- One of four pillars that hold two 3 mm acrylic platforms 30 mm apart, face to face, in a small classroom robot.
- Each platform has a 3.4 mm hole on the pillar's axis, meant for M3.
- The upper platform comes off often for service, and the pillar must then stay on the lower one.
- Worst load: 14 N straight down on one pillar, from equipment and a pressing hand.
- Dry room, some loose sand.
- Quantity: 80 a year.

At 14 N strength hardly matters. What wears is the thread, because the upper platform is removed often. Brass takes a clean M3 thread and holds it better than a printed post would.

The pillar is 5 mm hexagon bar, sawn, faced to 30 mm and tapped at both ends. The flats take a spanner, so the lower screw stays tight while the upper one turns. Around the thread 1 mm of metal remains at the flats. The section there is 21.7 − 7.1 = 14.6 mm², so 14 N gives about 1 MPa.

Each thread is 7 mm deep in a 9 mm hole. An M3 × 8 screw through the 3 mm sheet engages 5 mm and cannot bottom. Between the two holes 12 mm stays solid.

CAD program (build123d, mm):

```python
"""Deck spacer."""

from build123d import *

DECK_GAP, SPACER_FLATS, SPACER_TAP = 30, 5, 7
UP = (Align.CENTER, Align.CENTER, Align.MIN)
DOWN = (Align.CENTER, Align.CENTER, Align.MAX)
CUT = Mode.SUBTRACT

with BuildPart() as spacer:
    with BuildSketch():
        RegularPolygon(SPACER_FLATS / 2, 6, major_radius=False)
    extrude(amount=DECK_GAP)
    Cylinder(1.5, SPACER_TAP, align=UP, mode=CUT)  # M3
    Cylinder(1.25, SPACER_TAP + 2, align=UP, mode=CUT)
    with Locations((0, 0, DECK_GAP)):
        Cylinder(1.5, SPACER_TAP, align=DOWN, mode=CUT)
        Cylinder(1.25, SPACER_TAP + 2, align=DOWN, mode=CUT)

result = spacer.part
```
